In a wave soldering machine, solder wells up through a throat above a nozzle and forms a smooth wave. This part is the throat's upstream wall. Most of the solder must fall back over it, against the boards' travel.

- Positions are from the middle of the nozzle's top edge: x with the boards, z up.
- Nozzle: upstream outer face at x −40, walls 2 mm thick, 214 mm across.
- The throat's other wall is upright at x +8, and the throat is centred on the nozzle. Behind that wall a tray lies at z 29.5, dammed by a weir at z 34 ± 2.
- End plates stand with their inner faces 108 mm either side of the middle. They are joined to this part and clamped to the nozzle.
- The boards' underside is at z 36.9 over x 0 and climbs at 5°; leads reach 4 mm lower.
- Tin-lead solder, 8.1 kg/L, 250 °C (300 °C at most), standing up to z 40. Bath surface at z −25.
- The assembled head lifts off upward for cleaning.
- Yearly need: 120.

This wall has two jobs: to narrow the flow and to be the lower of the two ways out.

From the nozzle's edge it rises inward at about 40° and ends at x −8. That leaves a throat of 16 mm above a nozzle 76 mm wide inside. The lip's highest corner is at z 28, 1.5 mm under the tray and 6 mm under the weir's middle setting, so most of the solder runs over this lip. Lead tips still pass 4 mm above it.

Strength decides little, as the solder presses with only 8100 × 9.81 × 0.04 = 3200 Pa at the nozzle's edge. A 2 mm sheet of 316L, which suits tin-lead solder, is laser cut, folded and welded between the end plates.

Below the slope an upright skirt hangs outside the nozzle with 1 mm of play. Its foot splays out 2.5 mm over 9 mm of height, to find the nozzle when the head is put back. The slope itself rests on the nozzle's edge, which sets the lip's height.

CAD program (CadQuery, mm):

```python
"""Front wave guide. Most of the solder falls over this lip, against the board's travel.

z = 0 is the skirt's foot, 20 below the nozzle's top edge; x = 0 is the nozzle's middle.
"""

import cadquery as cq

WAVE_W = 210
DUCT_W = 80
DUCT_T = 2
NOZZLE_TOP = 880
HEAD_Z = 860
HEAD_PLAY = 1
HEAD_HALF, HEAD_IN = WAVE_W / 2 + DUCT_T + HEAD_PLAY, DUCT_W / 2 + HEAD_PLAY
HEAD_FLARE = (2.5, 9)
LIP_TOP = 46.5
THROAT = 16


def bent(t, *points):
    """The corners of both faces of folded sheet: points run along one face, the metal lies to their left."""
    spots = [cq.Vector(*p) for p in points]
    lefts = [cq.Vector(a.y - b.y, b.x - a.x).normalized() for a, b in zip(spots, spots[1:])]
    far = []
    for spot, before, after in zip(spots, lefts[:1] + lefts, lefts + lefts[-1:]):
        other = spot + (before + after) * (t / (1 + before.dot(after)))
        far.append((other.x, other.y))
    return list(points), far


def head_side(i, x, z):
    """The inner face of one side of a wave head: a flared skirt, then a shoulder that seats on the nozzle's edge and rises to x, z."""
    (out, high), seat = HEAD_FLARE, NOZZLE_TOP - HEAD_Z
    knee = seat - HEAD_PLAY * (z - seat) / (DUCT_W / 2 - x)
    return [(i * a, b) for a, b in ((HEAD_IN + out, 0), (HEAD_IN, high), (HEAD_IN, knee), (x, z))]


near, far = bent(DUCT_T, *head_side(-1, THROAT / 2, LIP_TOP))

guide = cq.Workplane("XZ").polyline(near + far[::-1]).close().extrude(HEAD_HALF, both=True)

# The two bends turn opposite ways: inside radius DUCT_T, outside radius 2 * DUCT_T
for (x, z), radius in (
    (near[1], 2 * DUCT_T),
    (far[1], DUCT_T),
    (near[2], DUCT_T),
    (far[2], 2 * DUCT_T),
):
    guide = guide.edges(cq.selectors.NearestToPointSelector((x, 0, z))).fillet(radius)

result = guide
```
